- Holds a removable foam wing down in the fuselage of a 660 mm model aeroplane, and completes the fuselage's back over it.
- Datum: rear wall of the wing bay, centre line, floors of three 4.7 mm sockets. x forward, z up.
- Sockets at x = −9.5, 43 and 101. A 2 × 8 mm self-tapping screw comes up through each 1 mm floor.
- Fuselage: recesses 20.3 mm wide at their floor, z = 11.5, run behind and ahead of the 95 mm long bay, from x = −16.6 to 108.1. The back's crown is at z = 17.5 in mid-bay and about 15 at the ends.
- Wing's back, on which this part's side walls bear: reckoned on the centre line, z = 3 at x = 1, 8 at x = 18, 11.4 from x = 35 to 88, 6 at x = 94. It rises 0.07 mm for each mm to either side, but is cut level at 11.4 under this part.
- Along the wing's middle stands a foam ridge that fills this part's inside: 17.4 mm wide at its waist, its top 1.3 mm below the fuselage's outline.
- The foam above the sockets, the wing's at x = 43 and the fuselage's at the other two, has holes at least 4.8 mm wide for posts.
- Load: 4 N of lift, plus about 30 N from foam beads squeezed under the wing.
- The buyer fits it with a small screwdriver. 50,000 a year.

The part is both lid and strap, so I make it a shell that follows the fuselage's outline, with a tongue at each end lying in the recesses. Its lower edge follows the wing's back and its roof the ridge, and so the pressure is spread over soft foam. Between the ends the shell narrows to a 20 mm waist.

ABS, injection moulded: it takes thread-forming screws, keeps its shape and gives a clean visible face. The wall is 1.2 mm, and everything draws upward, so the tool needs no slide.

Three round posts grow from the roof down to the socket floors. They taper to about 4.2 mm, with a chamfered foot to find the 4.7 mm sockets. Each has a 1.65 mm pilot bore, in which 7 mm of the screw takes hold. If one post carried the whole 34 N, its 11.7 mm² would see 2.9 MPa, so the posts could be thinner for strength; the screw sets their size.

The posts are 4.5 mm thick on a 1.2 mm roof, and the back over them is in plain view. Bores that all stopped at z = 13.5 would leave 4 mm of plastic under the skin at the middle post, 2 mm at the rear one and 1.5 mm at the front one, and the back would show sink marks. So each bore runs on past its screw to 1.3 mm under the skin: to z = 14.2, 16.2 and 13.7 from the rear. The posts' walls round the bores are still 1.5 mm thick and draw the roof in a little. The outer face therefore gets a fine matt texture, of about 1.6 µm Ra, to hide what sink is left; a coarser one would scuff on the waist's side walls, which have only 1 degree of draft.

The part in FreeCAD (millimetres):

```python
"""Wing clamp. Heights here are 68.5 more than the brief's: the socket floors lie at z = 68.5."""

import math
import FreeCAD as App
import Part
from FreeCAD import Vector

DRAFT = 1.0  # degrees, mouldings and foam pockets
WALL, STOUT_WALL = 1.0, 1.2  # plastic mouldings; those that carry the wing, the gear and the elevators
GLUE = 0.1  # between foam and plastic; here a dry gap over the wing's back
FUSELAGE = [
    (-142, 10.2, 55.8, 76.2, 66, 2.6, 2.6), (-125, 14, 51.5, 79.5, 65, 2.8, 2.8), (-100, 17, 49, 82, 64, 3.0, 3.1),
    (-60, 18, 47.5, 83.5, 63, 3.2, 3.5), (-10, 19, 47, 84, 62, 3.2, 3.6), (45, 20, 47, 86, 62, 2.7, 3.6),
    (70, 20.5, 47, 85.5, 62, 2.6, 3.6), (100, 20.5, 47, 83.5, 61, 2.7, 3.6), (120, 20.5, 47, 83.5, 60.5, 2.7, 3.6),
    (140, 20.5, 47, 87, 60, 2.6, 3.6), (160, 21, 47.5, 93.5, 59.5, 2.5, 3.6), (181, 22, 48.5, 97.5, 59, 2.4, 3.4),
    (202, 22.5, 50, 95.5, 59, 2.4, 3.1), (222, 20.5, 51.5, 87, 59, 2.3, 2.7), (240, 15, 53.5, 75.5, 59, 2.2, 2.4),
    (251, 9.5, 55, 67, 59, 2.1, 2.2), (259, 5.5, 56, 62.5, 59, 2.1, 2.1)]
NOSE_ROUND = 3
BAY_LENGTH = 95
WING_ROOT, WING_PANEL_END = (0, 94.3, 0.6, 12.3), (302, 79.5, 23.6, 7.5)
WING_Z, INCIDENCE, DIHEDRAL = 69.6, 0.02, 0.07  # underside at the root; its rise a mm of chord and a mm of span (4 degrees)
TRAILING_T = 2  # foam beads fill no feather edge
CHORD_Z, CHORD_RISE = 0.9, 0.02  # chord plane above the underside at x = 0, and its rise a mm
AIRFOIL = [(1, 0), (0.93, 0.16), (0.85, 0.34), (0.75, 0.54), (0.65, 0.71), (0.55, 0.86), (0.46, 0.95), (0.38, 0.99), (0.3, 1), (0.2, 0.92),
           (0.12, 0.77), (0.06, 0.55), (0.025, 0.34), (0.007, 0.17), (0, 0)]  # share of the chord, share of the camber
BULGE_HIGH, BULGE_WIDE, BULGE_FROM = 11.7, 13.5, 0.38  # over each motor; it starts at this share of the chord
TONGUE_REAR, TONGUE_FRONT, TONGUE_HALF, TONGUE_Z = -16.5, 108, 10, 80
CLAMP_WAIST = [(18, 20), (24, 17), (31, 15.2), (40, 13.8), (50, 12), (60, 10.5), (68, 10), (76, 10.4), (83, 11.9), (88, 14), (92, 17.5), (94, 20)]  # x, half width
POSTS, POST_D, POST_Z = (-9.5, 43, 101), 4.4, 68.5
CLAMP_SCREW = (2, 8)
BORE_TOPS = (82.7, 84.7, 82.2)  # the posts' bores end 1.3 under the skin, against sink marks
MOTOR_Y = 103
SLOPE = math.tan(math.radians(DRAFT))


def spline(points, ways):
    """A cubic curve through the points at the parameters 0, 1, 2..., with the derivatives ways at its ends."""
    last = len(points) - 1
    poles = [points[0], points[0] + ways[0] * (1 / 3), *points[1:-1], points[-1] - ways[1] * (1 / 3), points[-1]]
    for _ in range(40):  # each sweep brings the inner poles at least twice as close
        for k in range(1, last):
            before = 1 / 4 if k == 1 else 1 / 6
            after = 1 / 4 if k == last - 1 else 1 / 6
            poles[k + 1] = (points[k] - poles[k] * before - poles[k + 2] * after) * (1 / (1 - before - after))
    curve = Part.BSplineCurve()
    curve.buildFromPolesMultsKnots(poles, [4] + [1] * (last - 1) + [4], [float(k) for k in range(last + 1)], False, 3)
    return curve.toShape()


def section(x, half, z0, z1, mid, above, below, slope):
    """A rounded outline across x, widest at the height mid; both halves lean in from there by slope."""
    edges = []
    for high, power in ((z1 - mid, above), (z0 - mid, below)):
        lean = min(slope * abs(high), 0.6 * half)
        turns = [k * math.pi / 400 for k in range(401)]
        rise = [abs(math.sin(t)) ** (2 / power) if 0 < k < 400 else 0 for k, t in enumerate(turns)]
        fine = [Vector(x, (half - lean * r) * math.copysign(abs(math.cos(t)) ** (2 / power), math.cos(t)), mid + high * r) for t, r in zip(turns, rise)]
        run = [0.0]
        for a, b in zip(fine, fine[1:]):
            run.append(run[-1] + (b - a).Length)
        points, i = [fine[0]], 0
        for k in range(1, 12):
            s = run[-1] * k / 12
            while run[i + 1] <= s:
                i += 1
            points.append(fine[i] + (fine[i + 1] - fine[i]) * ((s - run[i]) / (run[i + 1] - run[i])))
        points.append(fine[-1])
        ways = [Vector(0, -lean, way * high).normalize() * (run[-1] / 12) for way in (1, -1)]
        edges.append(spline(points, ways))
    return Part.Wire(edges)


def domed(row, depth):
    """Rows that close an end over depth, from its tip inward."""
    x, half, z0, z1, mid, *full = row
    return [(x + depth * (1 - math.sqrt(1 - f * f)), half * f, mid + (z0 - mid) * f, mid + (z1 - mid) * f, mid, *full)
            for f in (0.12, 0.3, 0.5, 0.7, 0.87, 0.97, 1)]


def even(rows, count):
    """Rows at even steps, on curves that pass through the given ones without overshoot."""
    steps = [math.hypot(b[0] - a[0], max(abs(v - u) for u, v in zip(a[1:4], b[1:4]))) for a, b in zip(rows, rows[1:])]
    rates = [[(v - u) / h for u, v in zip(a, b)] for a, b, h in zip(rows, rows[1:], steps)]
    slopes = [rates[0], *([2 * p * q / (p + q) if p * q > 0 else 0 for p, q in zip(a, b)] for a, b in zip(rates, rates[1:])), rates[-1]]
    out = []
    for i in range(count):
        s, k = i * sum(steps) / (count - 1), 0
        while k < len(steps) - 1 and s > steps[k]:
            s, k = s - steps[k], k + 1
        t, h = s / steps[k], steps[k]
        out.append(tuple((1 + 2 * t) * (1 - t) ** 2 * a + t * (1 - t) ** 2 * h * p + t * t * (3 - 2 * t) * b + t * t * (t - 1) * h * q
                         for a, b, p, q in zip(rows[k], rows[k + 1], slopes[k], slopes[k + 1])))
    return out


def inset(rows, wall):
    return [(x, half - wall, z0 + wall, z1 - wall, *rest) for x, half, z0, z1, *rest in rows]


def lofted(rows):
    return Part.makeLoft([section(*row, 1.5 * SLOPE) for row in rows], True, False, False, 8)


def plan(x0, x1, half, z, corner=0):
    """The outline of a level rectangle from x0 to x1 at the height z."""
    corners = [Vector(x0, -half, z), Vector(x1, -half, z), Vector(x1, half, z), Vector(x0, half, z)]
    if not corner:
        return Part.makePolygon([*corners, corners[0]])
    edges = []
    for i, p in enumerate(corners):
        following = corners[(i + 1) % 4]
        a = (corners[i - 1] - p).normalize() * corner
        b = (following - p).normalize() * corner
        edges.append(Part.Arc(p + a, p + (a + b) * (1 - math.sqrt(0.5)), p + b).toShape())
        edges.append(Part.LineSegment(p + b, following - b).toShape())
    return Part.Wire(edges)


def drafted(x0, x1, half, z0, z1, corner=0, draft=DRAFT):
    """A block that has the given plan at z0 and narrows toward z1."""
    less = abs(z1 - z0) * math.tan(math.radians(draft))
    ends = [plan(x0, x1, half, z0, corner), plan(x0 + less, x1 - less, half - less, z1, corner and max(corner - less, 0.2))]
    return Part.makeLoft(ends, True, True)


def pin(x, y, d, z0, z1, draft=DRAFT):
    """An upright round pin of diameter d at z0 that narrows toward z1."""
    high = abs(z1 - z0)
    return Part.makeCone(d / 2, d / 2 - high * math.tan(math.radians(draft)), high, Vector(x, y, z0), Vector(0, 0, math.copysign(1, z1 - z0)))


def lead_in(x, y, d, z, way, size=0.3):
    """The chamfer at the mouth of an upright hole of diameter d that runs from z along way (1 or -1)."""
    return Part.makeCone(d / 2 + size, d / 2 - 0.2, size + 0.2, Vector(x, y, z), Vector(0, 0, way))


def fuselage_rows():
    return even(FUSELAGE[:-1] + domed(FUSELAGE[-1], -NOSE_ROUND)[::-1], 64)


def skin(wall=0, x0=-1000, x1=1000):
    """The fuselage's outer shape, or what lies a wall inside it, over the sections between x0 and x1."""
    return lofted(inset([row for row in fuselage_rows() if x0 < row[0] < x1], wall))


def wing_floor(x, y):
    return WING_Z + INCIDENCE * x + DIHEDRAL * abs(y)


def wing_row(y):
    return tuple(a + (b - a) * y / WING_PANEL_END[0] for a, b in zip(WING_ROOT, WING_PANEL_END))


def wing_back(y, leading, trailing, thick):
    """Points of the upper surface at y, from the trailing edge to the nose."""
    nose, points = CHORD_Z + CHORD_RISE * leading, []
    for share, camber in AIRFOIL:
        base = nose + (TRAILING_T - nose) * share
        bulge = BULGE_HIGH * (max(share - BULGE_FROM, 0) / (1 - BULGE_FROM)) ** 1.4 * math.exp(-((y - MOTOR_Y) / BULGE_WIDE) ** 2)
        x = leading - (leading - trailing) * share + 0.06 * bulge
        points.append(Vector(x, y, wing_floor(x, 0) + DIHEDRAL * y + base + (thick - base) * camber + bulge))
    return points


def beside_clamp(less, lean):
    """All that lies to the left of the clamp's waist, where the clamp is let into the wing's back; its face leans in by lean."""
    def outline(z):
        points = [Vector(x, half - less - lean * (z - TONGUE_Z), z) for x, half in CLAMP_WAIST]
        curve = Part.BSplineCurve()
        curve.interpolate(points)
        rest = Part.makePolygon([points[-1], Vector(points[-1].x, 35, z), Vector(points[0].x, 35, z), points[0]])
        return Part.Wire([curve.toShape(), *rest.Edges])
    return Part.makeLoft([outline(TONGUE_Z - 10), outline(TONGUE_Z + 10)], True, True)


def clamp_body(less):
    """The fuselage's back over the bay and both tongues, less a wall."""
    body = drafted(TONGUE_REAR + less, TONGUE_FRONT - less, TONGUE_HALF - less, TONGUE_Z - 1, 95, 0 if less else 0.5)
    body = body.fuse(Part.makeBox(BAY_LENGTH - 0.2, 60, 35, Vector(0.1, -30, 60))).removeSplitter()
    side = beside_clamp(less, SLOPE)
    body = body.cut(side).cut(side.mirror(Vector(0, 0, 0), Vector(0, 1, 0)))
    return body.common(skin(less, -30, 125))


def under_clamp():
    """All that lies under the clamp's edges: the wing's back in the bay, up to the level of the two tongues' floors."""
    def outline(y):
        back = [p + Vector(0, 0, GLUE) for p in wing_back(*wing_row(y))[:-2]]
        rear, front = Vector(-2, y, back[0].z - 0.3), Vector(BAY_LENGTH + 2, y, back[-1].z - 1.2)
        curve = Part.BSplineCurve()
        curve.interpolate(Points=[rear, *back[1:], front], Parameters=[0.0, *(1.03 - share for share, _ in AIRFOIL[1:-2]), 1.06])
        rest = Part.makePolygon([front, Vector(front.x, y, 30), Vector(rear.x, y, 30), rear])
        return Part.Wire([curve.toShape(), *rest.Edges])
    half = Part.makeLoft([outline(0), outline(45)], True, True)
    under = half.fuse(half.mirror(Vector(0, 0, 0), Vector(0, 1, 0)))
    under = under.common(Part.makeBox(120, 100, TONGUE_Z - 20, Vector(-10, -50, 20)))
    ends = [Part.makeBox(x1 - x0, 90, TONGUE_Z - 30, Vector(x0, -45, 30)) for x0, x1 in ((-60, 0.1), (BAY_LENGTH - 0.1, 150))]
    return under.multiFuse(ends).removeSplitter()


def make_wing_clamp():
    """Its outer face has a fine matt texture, about 1.6 µm Ra, which isn't modelled."""
    clamp = clamp_body(0).cut(under_clamp()).cut(clamp_body(STOUT_WALL))
    inside = skin(WALL / 2, -30, 125)
    for x, top in zip(POSTS, BORE_TOPS):
        clamp = clamp.fuse(pin(x, 0, POST_D + 0.1, 88, POST_Z + 0.3, 0.5).common(inside))
        clamp = clamp.fuse(pin(x, 0, POST_D - 0.2, POST_Z + 0.3, POST_Z, 45))
        clamp = clamp.cut(pin(x, 0, 0.8 * CLAMP_SCREW[0] + 0.05, POST_Z, top, 0.5))
        clamp = clamp.cut(lead_in(x, 0, 0.8 * CLAMP_SCREW[0], POST_Z, 1))
    return clamp.removeSplitter()


result = make_wing_clamp()
Part.show(result)
```
